- Job: part a pulsed heating ribbon from the plywood board of a blister sealing tool.
- Datum: a point on the board's centre line; x across, y to the rear, in mm.
- Board: x -125 to 125, y -125 to 155, corner radius 6. Four blister openings of 66 x 82, corner radius 6, centred at (±64, ±60), must stay free.
- Ten card pins, 3 across: (±64, 0), (±115.5, ±25) and (±115.5, ±95).
- Two contact pins at (±75, 132). Their M8 nuts, 13 across flats, sit in 20 mm wells in the board and rise through this layer to the ribbon.
- Ribbon: 46 V; its bands run 2 mm outside each opening. They reach about 220 °C in use, and 310 °C if a pulse runs on to its limit.
- A press closes on the stack with up to 4 kN. The layer must be flat and thin.
- 300 a year.

Plywood would scorch against a band at 220 °C, and most plastics would soften under the press. Mica insulates against both heat and current, stays hard, and stands well over 310 °C. A sheet 0.5 mm thick keeps the stack thin; how warm the wood gets behind it is to be tested.

The outline and the four openings follow the board exactly, so the layers line up by their edges when they are glued, and the blisters drop through. The card pins pass through 3.4 mm holes, 0.2 mm clear all round, because mica chips if a pin is forced through it.

At the contacts the holes are 20 mm, like the wells below. They clear the nuts, which are 15 mm across corners, and let these come up to the ribbon. The sheet is laser-cut in one pass, which needs no die for a tool that changes with each pack.

CAD program (build123d, mm):

```python
"""Underlay."""

from build123d import *

ELECTRODE_X = 75
ELECTRODE_Y = 158
ELECTRODES = [(s * ELECTRODE_X, ELECTRODE_Y) for s in (-1, 1)]
MOULD_W = 250
MOULD_D = 280
MOULD_FRONT = 125
CAVITY_W, CAVITY_D, CAVITY_R, CAVITY_X, CAVITY_Y = 66, 82, 6, 64, 60
CAVITIES = [(s * CAVITY_X, v * CAVITY_Y) for s in (-1, 1) for v in (-1, 1)]
UNDERLAY_T = 0.5
CARD_W = 100
CARD_PIN_D = 3
CARD_PIN_DEEP = 14
CARD_PIN_PITCH = 70
CARD_PINS = [(s * x, y) for s in (-1, 1) for x, y in [(CAVITY_X, 0)] + [(CAVITY_X + (CARD_W + CARD_PIN_D) / 2, v * CAVITY_Y + k * CARD_PIN_PITCH / 2) for v in (-1, 1) for k in (-1, 1)]]
CONTACT_WELL = 20
CONTACT_Y = 132
CONTACTS = [(x, CONTACT_Y) for x, _ in ELECTRODES]
CLEAR = {3: 3.4, 4: 4.5, 5: 5.5, 6: 6.6, 8: 9, 10: 11, 12: 13.5}
CUT = Mode.SUBTRACT
MIDDLE = [(0, 0)]


def slab(w, h, z0, z1, at=MIDDLE, r=0, on=Plane.XY, mode=Mode.ADD):
    """Rectangular pads or pockets with corner radius r, from z0 to z1 over the plane."""
    with BuildSketch(on.offset(z0)) as outline:
        with Locations(*at):
            RectangleRounded(w, h, r) if r else Rectangle(w, h)
    extrude(outline.sketch, amount=z1 - z0, dir=on.z_dir, mode=mode)


def boss(d, z0, z1, at=MIDDLE, on=Plane.XY, mode=Mode.ADD):
    with Locations(*[on.location * Pos(x, y, (z0 + z1) / 2) for x, y in at]):
        Cylinder(d / 2, abs(z1 - z0), mode=mode)


def drill(d, at=MIDDLE, z0=-2000, z1=2000, on=Plane.XY):
    boss(d, z0, z1, at, on, CUT)


def mould_layer(thick, pin_hole):
    slab(MOULD_W, MOULD_D, 0, thick, [(0, MOULD_D / 2 - MOULD_FRONT)], r=CAVITY_R)
    slab(CAVITY_W, CAVITY_D, 0, thick, CAVITIES, r=CAVITY_R, mode=CUT)
    drill(pin_hole, CARD_PINS, thick - CARD_PIN_DEEP, thick)


with BuildPart() as sheet:
    mould_layer(UNDERLAY_T, CLEAR[CARD_PIN_D])
    drill(CONTACT_WELL, CONTACTS)

result = sheet.part
```
